Eight plastic-sheathed lines, 6 to 15 mm thick, lie in loops on the floor of a robot's iron base and roll to and fro as the turret swings 170 degrees either way. They need a smooth track, or the cast floor will wear them through.

All sizes are from the turret's axis. The lines' middles run at radii of 110 to 145. The floor is flat between a pedestal of 166 diameter and a wall of 304, both with R5 corners at the floor. At the rear the wall is open for 112 to each side of the centreline.

Two clamps press the lines down, 32 degrees to each side of the rear. Each stands on the track from radius 88.5 to 150.5 and is held by M4 screws into the floor at radii 93 and 146.

It is dry in there, with some dust. We need 300 a year.

The track has to be slippery, flat and kind to cable sheaths, so it is a 2 mm acetal sheet, cut by laser. A flat profile needs no tooling.

The floor's R5 corners set both edges: the sheet may lie only between radii 88 and 147. The bore is 177 in diameter and the outside runs at R146, so it lies flat with 0.5 to 1 mm to spare.

That outside would leave no edge round the clamps' outer screws at R146. At the rear, where the wall is open, the outline therefore swells into two rounded ears that carry the clamps' ends, with a straight edge between them.

Four 4.5 mm holes take the clamps' screws, which also hold the ring. It needs no fixings of its own.

The model, in build123d:

```python
"""Slide ring."""

import math
from typing import NamedTuple
from build123d import *

PITCH = {3: 0.5, 4: 0.7, 5: 0.8, 6: 1, 8: 1.25, 10: 1.5, 12: 1.75, 14: 2}
CLEARANCE = {3: 3.4, 4: 4.5, 5: 5.5, 6: 6.6, 8: 9, 10: 11, 14: 15.5}
COUNTERBORE = {3: 6, 4: 8, 5: 10, 6: 11, 8: 15, 10: 18, 14: 24}
ADD = Mode.ADD
CUT = Mode.SUBTRACT


def spot(axis, level, p=(0, 0)):
    return Vector({"X": (level, p[0], p[1]), "Y": (p[0], level, p[1]), "Z": (p[0], p[1], level)}[axis])


def plane(axis, level):
    return {"X": Plane.YZ.offset(level), "Y": Plane.XZ.offset(-level), "Z": Plane.XY.offset(level)}[axis]


def seat(axis, level, way=1, p=(0, 0), turn=0):
    """Where a piece stands whose own z points that way along the axis."""
    return Plane(spot(axis, level, p), spot(axis, 0, (1, 0)), spot(axis, way)).location * Rot(0, 0, turn)


def across(axis, v):
    """A point's level on the axis, and its two coordinates across it."""
    x, y, z = (round(c, 3) for c in v)
    return {"X": (x, (y, z)), "Y": (y, (x, z)), "Z": (z, (x, y))}[axis]


def polar(r, angle, centre=(0, 0)):
    return centre[0] + r * math.cos(math.radians(angle)), centre[1] + r * math.sin(math.radians(angle))


def oblong(u0, u1, v0, v1, r=0):
    return [(u0, v0, r), (u1, v0, r), (u1, v1, r), (u0, v1, r)]


def round_end(centre, r, before, after):
    """Corners that carry an outline anticlockwise round a circle, tangent to the corners before and after it."""
    def touch(p, side):
        du, dv = p[0] - centre[0], p[1] - centre[1]
        return math.degrees(math.atan2(dv, du) + side * math.acos(r / math.hypot(du, dv)))
    first = touch(before, 1)
    step = (touch(after, -1) - first) % 360 / 3
    return [(*polar(r / math.cos(math.radians(step / 2)), first + (k + 0.5) * step, centre), r) for k in range(3)]


def bends(corners):
    """Each corner with its radius, the headings into and out of it, and the angle that it turns to the left."""
    points = [Vector(c[0], c[1]) for c in corners]
    for k, p in enumerate(points):
        a, b = (p - points[k - 1]).normalized(), (points[(k + 1) % len(points)] - p).normalized()
        yield p, corners[k][2] if len(corners[k]) > 2 else 0, a, b, math.atan2(a.cross(b).Z, a.dot(b))


def strokes(corners):
    """The outline as lines (start, end) and arcs (start, middle, end)."""
    arcs = []
    for p, r, a, b, turn in bends(corners):
        reach = r * math.tan(abs(turn) / 2)
        arcs.append([p - a * reach, p + (b - a).normalized() * (r / math.cos(turn / 2) - r) if r else p, p + b * reach])
    out = []
    for this, following in zip(arcs, arcs[1:] + arcs[:1]):
        if (following[0] - this[2]).length < 1e-4:
            this[2] = following[0]
        out += [tuple(this)] * ((this[2] - this[0]).length > 1e-4) + [(this[2], following[0])] * (this[2] is not following[0])
    return out


def outline_face(corners):
    return Face(Wire([Edge.make_line(*s) if len(s) == 2 else Edge.make_three_point_arc(*s) for s in strokes(corners)]))


def sketch(axis, level, corners):
    return plane(axis, level) * outline_face(corners)


def turned(axis, profile, centre=(0, 0), mode=ADD):
    """A profile of (diameter, level) or (diameter, level, radius) revolved about the axis."""
    corners = [(c[0] / 2, *c[1:]) for c, following in zip(profile, profile[1:] + profile[:1]) if math.dist(c[:2], following[:2]) > 1e-6]
    origin, outward, along = spot(axis, 0, centre), spot(axis, 0, (1, 0)), spot(axis, 1)
    return revolve(Plane(origin, outward, outward.cross(along)) * outline_face(corners), Axis(origin, along), mode=mode)


class Holes(NamedTuple):
    """Holes from a level, that way along the axis. kind: drill, flat (a counterbore), ream, or tap (to the depth of thread)."""
    axis: str
    points: list
    level: float
    way: int
    d: float
    depth: float
    kind: str = "drill"
    thread: float = 0
    pitch: float = 0

    @property
    def drill(self):
        return round(self.d - self.pitch + 0.01, 1) if self.kind == "tap" else self.d - 0.2 if self.kind == "ream" else self.d

    def threads(self):
        return [{"male": False, "d": self.d, "pitch": self.pitch, "from": list(spot(self.axis, self.level, p)),
                 "to": list(spot(self.axis, self.level + self.way * self.thread, p))} for p in self.points]


def tapped(axis, points, level, way, size, thread, pitch=None, depth=None):
    pitch = pitch or PITCH[size]
    return Holes(axis, points, level, way, size, depth or thread + 2 * pitch, "tap", thread, pitch)


def drill(*groups):
    for h in groups:
        point = 0 if h.kind == "flat" else h.drill / 2 / math.tan(math.radians(59))
        sized = [(h.d, 0), (h.d, h.thread), (h.drill, h.thread)] if h.thread else [(h.d, 0)]
        tool = turned("Z", [(0, 0), *sized, (h.drill, h.depth), (0, h.depth + point)], mode=Mode.PRIVATE)
        add([seat(h.axis, h.level, h.way, p) * tool for p in h.points], mode=CUT)


class Bolts(NamedTuple):
    """A set of screws: their heads bear at one level, and the tapped piece begins at another."""
    axis: str
    points: list
    head: float
    face: float
    size: int
    length: int
    kind: str = "ISO4762"

    @property
    def way(self):
        return 1 if self.face > self.head else -1

    def clear(self, above=0):
        return Holes(self.axis, self.points, self.head - self.way * above, self.way, CLEARANCE[self.size], abs(self.face - self.head) + above + 0.5)

    def sunk(self, depth):
        return Holes(self.axis, self.points, self.head - self.way * depth, self.way, COUNTERBORE[self.size], depth, "flat")

    def tap(self):
        thread = math.ceil(self.length - abs(self.face - self.head) + 1.5 * PITCH[self.size])
        return tapped(self.axis, self.points, self.face, self.way, self.size, thread)

    def through(self, wall):
        return tapped(self.axis, self.points, self.face, self.way, self.size, wall + 2 * PITCH[self.size])

    def moved(self, place):
        """The same screws as seen from the link in which their piece stands at that place."""
        at = lambda level, p=(0, 0): (place * Pos(spot(self.axis, level, p))).position
        axis = max("XYZ", key=lambda a: abs(across(a, at(1) - at(0))[0]))
        return self._replace(axis=axis, points=[across(axis, at(0, p))[1] for p in self.points], head=across(axis, at(self.head))[0], face=across(axis, at(self.face))[0])

    def places(self):
        return [seat(self.axis, self.head, -self.way, p) for p in self.points]


class Plate(NamedTuple):
    """A flat piece between two levels: its outline, windows and holes (diameter, points), and the holes that are drilled after."""
    axis: str
    corners: list
    a: float
    b: float
    windows: list = ()
    holes: list = ()
    drilled: list = ()

    def extrude(self):
        with BuildSketch(plane(self.axis, self.a)) as flat:
            add(sketch("Z", 0, self.corners))
            for window in self.windows:
                add(sketch("Z", 0, window), mode=CUT)
            for d, points in self.holes:
                with Locations(*points):
                    Circle(d / 2, mode=CUT)
        extrude(flat.sketch, abs(self.b - self.a), dir=spot(self.axis, self.b - self.a).normalized())
        drill(*self.drilled)


def passing(bolts):
    return CLEARANCE[bolts.size], bolts.points


WASHER_M4 = (4.3, 9, 0.8)
BASE_FLOOR = (5, 16)  # its underside and top
SLIDE_LEVEL = BASE_FLOOR[1] + 2  # the cable loops roll on an acetal ring
LOOP_START = 32
LOOP_COMB = oblong(88.5, 150.5, 0, 27, 2)
LOOP_CLAMPS = {side: Rot(0, 0, 180 - side * LOOP_START) * Pos(0, 0, SLIDE_LEVEL) for side in (1, -1)}
LOOP_BOLT = Bolts("Z", [(93, 0), (146, 0)], LOOP_COMB[2][1] + WASHER_M4[2], BASE_FLOOR[1] - SLIDE_LEVEL, 4, 35)
LOOP_BOLTS = LOOP_BOLT.moved(LOOP_CLAMPS[1])._replace(points=[p for c in LOOP_CLAMPS.values() for p in LOOP_BOLT.moved(c).points])
SLIDE_EARS = [(*polar(153, 180 - side * LOOP_START), 20) for side in (1, -1)]  # they carry the clamps' outer ends
SLIDE_RING = Plate("Z", [*round_end((0, 0), 146, SLIDE_EARS[1], SLIDE_EARS[0]), *SLIDE_EARS], BASE_FLOOR[1], SLIDE_LEVEL, (), [(2 * LOOP_COMB[0][0], [(0, 0)]), passing(LOOP_BOLTS)])
plate = SLIDE_RING

with BuildPart() as p:
    plate.extrude()

result = p.part
```
